- Carries a lifter's whole load from chain to piston, and houses the switch that works its valve. Datum: the rod's lower end.
- Piston: a 36 mm bore to slide in. With the rod pulled up, the ledge that it lifts by is 5 mm above the datum, in a pocket 66 mm across; from 17 to 67 mm the bore opens into a hollow, which draws its air through a filter. The rod must be able to drop 12 mm.
- Switch: a turning sleeve 29.8 mm across from 24.2 to 42.2 mm and 27.6 mm beyond, up to 54.6 mm. Two M3 screws at 33.2 mm keep it in. Above it, cross pins 26 mm long sweep up to 63 mm, and their shaft up to 69 mm.
- Chain: 7 mm wire, on an 8 mm pin at 127 mm. The pin must not stick out. The top of the rod must pass through the piston's bore.
- Load: 1,670 N. Air must get in and out of the switch's space.
- Damp, fine dust. 200 a year.

Housing the switch makes this a tube, so it is turned and bored from 304 bar, which stands damp without a coating that would rub off.

The outside is 35.8 mm for the 36 mm bore. A collar 48 mm across and 5 mm thick lifts the piston. A 30 mm bore ends in a shoulder at 42.2 mm that locates the switch sleeve from above; a 28 mm bore then clears the pins up to 75 mm. The thinnest section lies higher, across the pin holes in the fork, and keeps about 260 mm²: 1,670 / 260 = 6 MPa.

The top is milled to a fork 28 x 26 mm, within the rod's own circle, so it passes the piston. Its 9 mm slot takes the 7 mm link. Two 4 mm cross holes just below the eye's axis take spring pins, which lock a headless load pin inside the fork. A 6 mm hole through both walls at 60 mm lets the bore breathe.

The part in FreeCAD (millimetres):

```python
"""Pull rod."""

from math import radians, tan

import FreeCAD as App
import Part
from FreeCAD import Vector

PISTON_Z = 267
BOTTOM_BOSS = 14
SEAT_Z = 7
CHAMBER_TOP = 31
LOST_MOTION = 12
VALVE_T = 3.5
FACE_T = 2
FACE_SQUEEZE = 0.2
SHAFT_FLOAT = 0.5
PIN_Z = 20
TOOTH_H = 2.6
INDEX_BAND = (8, 26)
LOCK_Z = 17
VALVE_Z = PISTON_Z + SEAT_Z - FACE_SQUEEZE
SHAFT_Z = VALVE_Z + FACE_T + VALVE_T + SHAFT_FLOAT
INDEX_Z = SHAFT_Z + PIN_Z + LOST_MOTION - TOOTH_H
ROD_Z = PISTON_Z + BOTTOM_BOSS + LOST_MOTION
ROD_D, ROD_L, COLLAR_D = 35.8, 136, 48
COLLAR_T = PISTON_Z + CHAMBER_TOP - ROD_Z
ROD_BORES = ((30, INDEX_Z + INDEX_BAND[1] - ROD_Z), (28, 75), (25, 100))  # diameter, depth
SHOULDER_BREAK = 0.4  # the chamfer on the bore's shoulder clears the fillet round the indexing sleeve's crown
ROD_VENT_D, ROD_VENT_Z = 6, 60  # opens into the piston's hollow, behind the filter
FORK_W, FORK_L, FORK_SLOT, FORK_Z, EYE_Z, EYE_D = 28, 26, 9, 113, 127, 8
RETAINER_D, RETAINER_Y, RETAINER_DROP = 4, 9, 4.5  # a spring pin through each cheek, in a groove of the load pin


def cham(u, v, size=0.5):
    """A corner of an outline, chamfered."""
    return u, v, size


def outline(corners):
    """The face inside an outline; its corners are (radius, height)."""
    points = []
    for k, corner in enumerate(corners):
        here = Vector(corner[0], 0, corner[1])
        if len(corner) == 2:
            points.append(here)
            continue
        for other in (corners[k - 1], corners[(k + 1) % len(corners)]):
            along = (Vector(other[0], 0, other[1]) - here).normalize()
            points.append(here + along * corner[2])
    return Part.Face(Part.makePolygon(points + points[:1]))


def centred_box(length, width, height, z):
    """A box centred on the Z axis, standing on z."""
    return Part.makeBox(length, width, height, Vector(-length / 2, -width / 2, z))


ROD_PROFILE = [
    cham(ROD_BORES[0][0] / 2, 0), cham(COLLAR_D / 2, 0), cham(COLLAR_D / 2, COLLAR_T), (ROD_D / 2, COLLAR_T), cham(ROD_D / 2, ROD_L, 2), (0, ROD_L),
    (0, ROD_BORES[2][1] + ROD_BORES[2][0] / 2 * tan(radians(20))), (ROD_BORES[2][0] / 2, ROD_BORES[2][1]), (ROD_BORES[2][0] / 2, ROD_BORES[1][1]),
    (ROD_BORES[1][0] / 2, ROD_BORES[1][1]), cham(ROD_BORES[1][0] / 2, ROD_BORES[0][1], SHOULDER_BREAK), (ROD_BORES[0][0] / 2, ROD_BORES[0][1])]
ROD_LOCK_Z = INDEX_Z + LOCK_Z - ROD_Z

X, Y, Z = Vector(1, 0, 0), Vector(0, 1, 0), Vector(0, 0, 1)
reach = ROD_D / 2 + 1  # from the axis to beyond the rod's side

rod = outline(ROD_PROFILE).revolve(Vector(0, 0, 0), Z, 360)

# the fork
around = centred_box(COLLAR_D, COLLAR_D, ROD_L, FORK_Z).cut(centred_box(FORK_L, FORK_W, ROD_L, FORK_Z))
rod = rod.cut(around)
rod = rod.cut(centred_box(2 * reach, FORK_SLOT, ROD_L, FORK_Z))

for y in (-RETAINER_Y, RETAINER_Y):
    rod = rod.cut(Part.makeCylinder(RETAINER_D / 2, 2 * reach, Vector(-reach, y, EYE_Z - RETAINER_DROP), X))
rod = rod.cut(Part.makeCylinder(EYE_D / 2, 2 * reach, Vector(0, -reach, EYE_Z), Y))
rod = rod.cut(Part.makeCylinder(ROD_VENT_D / 2, 2 * reach, Vector(0, -reach, ROD_VENT_Z), Y))
rod = rod.cut(Part.makeCylinder(1.5, 2 * reach, Vector(-reach, 0, ROD_LOCK_Z), X))  # M3 for the two lock screws

result = rod.removeSplitter()
Part.show(result)
```
